To tension a drive belt, we slide a gear reducer along a flat plate, 3 mm either way from mid-position, and then tighten its screws. You're designing the piece that pulls it.

The reducer hangs under the plate. Two of its M8 screws, 92 mm apart, pass down through your piece and through slots in the plate. Take the line between them as datum. A fixed block stands 12 mm behind that line at mid-travel. An M6 screw through the block pulls your piece toward it, midway between the M8s and 8 mm above the plate. The pull is 700 N. On the other side a pulley flange, Ø82, turns 18 mm above the plate, its centre 46 mm from the line. Two hexagon pillars, 8 mm across flats, stand on the plate on the block's side, their centres 15 mm behind the line at mid-travel and 54 mm to each side of the middle. It's a dry, covered space. 20 a year.

The piece is a short beam: held at two screws 92 mm apart and pulled in the middle. A 16 x 16 mm bar, 108 long, does it. Its top stays 2 mm under the pulley's flange, and its back keeps 0.5 mm from the block at the end of travel: 12 - 3 - 8 leaves 1 mm, and the pull takes up 0.5 mm of play in the M8 holes.

The M6 thread runs right through the middle and leaves 10 mm of the height. There 350 N x 46 mm = 16.1 N m on 427 mm³ gives 38 MPa, well within 6061-T6. So aluminium is enough, milled all over, cross-tapped in a jig and anodised.

The M8 holes are Ø9 and leave 3.5 mm at each side. The ends are rounded about them, and so pass the pillars by over 1 mm at the end of travel; square corners would strike them. Sixteen millimetres of thread give the M6 screw a long grip, useful since it is turned each time the belt is set.

CAD program (FreeCAD, mm):

```python
"""Tension bar."""

import FreeCAD as App
import Part
from FreeCAD import Vector

TENSION_BAR = 16
FLANGE_BOLTS = 92  # four M8 on a 130 circle
SIDES = (-1, 1)
Y = Vector(0, 1, 0)
Z = Vector(0, 0, 1)
CLEARANCE = {4: 4.5, 5: 5.5, 6: 6.6, 8: 9, 10: 11, 12: 13}


def rounded(w, l):
    r = l / 2
    x = w / 2 - r
    edges = [
        Part.LineSegment(Vector(-x, -r, 0), Vector(x, -r, 0)),
        Part.Arc(Vector(x, -r, 0), Vector(x + r, 0, 0), Vector(x, r, 0)),
        Part.LineSegment(Vector(x, r, 0), Vector(-x, r, 0)),
        Part.Arc(Vector(-x, r, 0), Vector(-x - r, 0, 0), Vector(-x, -r, 0)),
    ]
    return Part.Face(Part.Wire([e.toShape() for e in edges]))


TENSION_BAR_L = FLANGE_BOLTS + TENSION_BAR
TENSION_BAR_HOLES = [
    Part.makeCylinder(CLEARANCE[8] / 2, TENSION_BAR + 2, Vector(s * FLANGE_BOLTS / 2, 0, -1), Z)
    for s in SIDES
]
DRAW_THREAD = Part.makeCylinder(6 / 2, TENSION_BAR + 2, Vector(0, -TENSION_BAR / 2 - 1, TENSION_BAR / 2), Y)
w = TENSION_BAR_L
l = TENSION_BAR
t = TENSION_BAR
holes = TENSION_BAR_HOLES + [DRAW_THREAD]

plate = rounded(w, l).extrude(Vector(0, 0, t))
for hole in holes:
    plate = plate.cut(hole)

result = plate
Part.show(result)
```
